Pliers for unhooking fish must open by themselves when the hand relaxes. Design the spring that pushes their two shanks apart.

It is held on a flat on one shank by two rivets with 2 mm shanks, 8 mm apart. Datum: the rivet nearer the pivot, on the flat; the pivot lies 106 mm away along the shank. The flat runs from 11 mm on the pivot side to 13 mm on the other. Once the spring is riveted on, the handle is coated in TPE of 60 Shore A. This covers the root and the blade as far as 27 mm toward the pivot, and fills the wedge between blade and shank as far as 20 mm.

The opposite shank has a smooth steel face. At a point 55 mm toward the pivot, that face lies 20.4 mm from the flat's plane at rest and 9.1 mm with the jaws shut. Its slope to the flat falls from 22.5° to 11° as they shut.

At rest the spring must still give more than 90 N mm about the pivot, to lift a handle's weight; shut, no more than 600 N mm. The shanks are 7 mm thick. The tool is used wet, and we build 20,000 a year.

A single leaf fits between the shanks and has no coils to catch a hook. I take hard-rolled stainless spring steel 301, since plating would crack on a part that flexes and gets wet. The strip is 6.5 mm wide, just inside the shank, and 0.55 mm thick. Shut, I estimate about 470 N mm and 1,000 MPa, both still to be tested. The test needs the TPE in place, since it props the blade next to the knee; a bare leaf would give only about 350 N mm.

The root lies flat, with two 2.1 mm holes. At 9 mm from the first hole the blade leaves the flat at 23.5°, and a slight second bend of 2° follows halfway along. That is its shape as fitted; the press forms the second bend 7° further, which gives the push at rest.

The end turns back through 75° on a 2.2 mm inner radius, so a round foot and not a cut edge slides on the steel face. The 4 mm radius at the other bends is seven thicknesses, gentle enough for hard strip.

The model, in OpenSCAD:

```openscad
// Leaf spring.

$fn = 96;

REST_ANGLE = 11.5; // between the jaws as drawn; in a free-running joint the spring's preload opens them about 2 more
SHANK_Y = 3.8;
SHANK_ANGLE = 5.5;
SHANK_W = 9;
SIDE = SHANK_W / 2;
// the strip's section
LEAF_W = 6.5;
LEAF_T = 0.55;
LEAF_CORNER = 1;
// where the blade leaves the shank
KNEE_AT = 97;
KNEE_ANGLE = 23.5;
KNEE_R = 4;
// a second bend, on the bare blade
CROWN_AT = 74;
CROWN_ANGLE = 2;
FOOT_ANGLE = 75;
FOOT_R = 2.2;
FOOT_L = 1.2;
// the spring's first rivet, the step to the second, and its root's end
PIN_AT = 106;
PIN_PITCH = 8;
ROOT_END = 118;
PIN_HOLE_D = 2.1;
PAD_SIDE = 3.9;
KNEE_CUT = (KNEE_R + LEAF_T / 2) * tan(KNEE_ANGLE / 2);
CROWN_CUT = (KNEE_R + LEAF_T / 2) * tan(CROWN_ANGLE / 2);
ROOT_L = PIN_AT - KNEE_AT - KNEE_CUT; // the straight from the first rivet to the knee
STEM_L = (KNEE_AT - CROWN_AT) / cos(KNEE_ANGLE) - KNEE_CUT - CROWN_CUT; // and from there to the second bend
EPS = 0.01;

function polar(radius, angle) = radius * [cos(angle), sin(angle)];

function turned(p, angle) =
    [p.x * cos(angle) - p.y * sin(angle), p.x * sin(angle) + p.y * cos(angle)];

// A point of the palm half's shank, seen from the finger half's shank.
function from_finger(p) =
    let (q = turned(turned(p, SHANK_ANGLE) + [0, SHANK_Y], REST_ANGLE))
    turned([q.x, -q.y - SHANK_Y], -SHANK_ANGLE);

// How far the blade lies inside the palm shank's centre line at this station.
function blade_side(x) = PAD_SIDE + LEAF_T / 2 + (KNEE_AT - x) * tan(KNEE_ANGLE);

// The straight between second bend and foot that brings the foot onto the finger half's shank.
function blade_length() =
    let (
        slope = KNEE_ANGLE + CROWN_ANGLE,
        foot_centre = [CROWN_AT, -blade_side(CROWN_AT)] + polar(FOOT_R + LEAF_T / 2, 90 + slope), // with no blade at all
        foot = from_finger(foot_centre),
        gap = -foot.y - SIDE - FOOT_R - LEAF_T
    )
    gap / sin(slope + 2 * SHANK_ANGLE + REST_ANGLE) - CROWN_CUT;

// From the root to the foot: inner radius, turn and following straight.
leaf_bends = [
    [KNEE_R, KNEE_ANGLE, STEM_L],
    [KNEE_R, CROWN_ANGLE, blade_length()],
    [FOOT_R, -FOOT_ANGLE, FOOT_L]
];

// Points and headings along one bend of the strip's middle line.
function bend(start, heading, radius, turn) =
    let (steps = ceil(abs(turn) * $fn / 360))
    [for (i = [0 : steps])
        let (
            part = turn * i / steps,
            chord = 2 * (radius + LEAF_T / 2) * sin(abs(part) / 2)
        )
        [start + polar(chord, heading + part / 2), heading + part]];

// Points and headings from the given bend to the end of the foot.
function leaf_path(start, heading, i = 0) =
    i == len(leaf_bends) ? [[start, heading]] :
    let (
        b = leaf_bends[i],
        arc = bend(start, heading, b[0], b[1]),
        last = arc[len(arc) - 1]
    )
    concat(arc, leaf_path(last[0] + polar(b[2], last[1]), last[1], i + 1));

path = concat(
    [[[ROOT_END - PIN_AT, -LEAF_T / 2], 180]],
    leaf_path([-ROOT_L, -LEAF_T / 2], 180)
);

module leaf_profile() {
    n = len(path);
    polygon(concat(
        [for (s = path) s[0] + polar(LEAF_T / 2, s[1] + 90)],
        [for (i = [n - 1 : -1 : 0]) path[i][0] + polar(LEAF_T / 2, path[i][1] - 90)]
    ));
}

// Rounds both corners of a strip that ends at the origin, facing +x.
module corner_cutter() {
    rotate([90, 0, 0])
        linear_extrude(LEAF_T + 2 * EPS, center = true)
            for (side = [0, 1])
                mirror([0, side])
                    translate([-LEAF_CORNER, LEAF_W / 2 - LEAF_CORNER])
                        difference() {
                            square(LEAF_CORNER + EPS);
                            circle(LEAF_CORNER);
                        }
}

// The origin is the first rivet's hole, on the face that lies on the shank.
module leaf_spring() {
    foot_end = path[len(path) - 1];

    difference() {
        linear_extrude(LEAF_W, center = true)
            leaf_profile();

        // the short edges across the strip's thickness, at both ends
        translate([ROOT_END - PIN_AT, -LEAF_T / 2, 0])
            corner_cutter();
        translate([foot_end[0].x, foot_end[0].y, 0])
            rotate(foot_end[1])
                corner_cutter();

        // pins
        for (x = [0, PIN_PITCH])
            translate([x, 0, 0])
                rotate([90, 0, 0])
                    cylinder(d = PIN_HOLE_D, h = 4 * LEAF_T, center = true);
    }
}

leaf_spring();
```
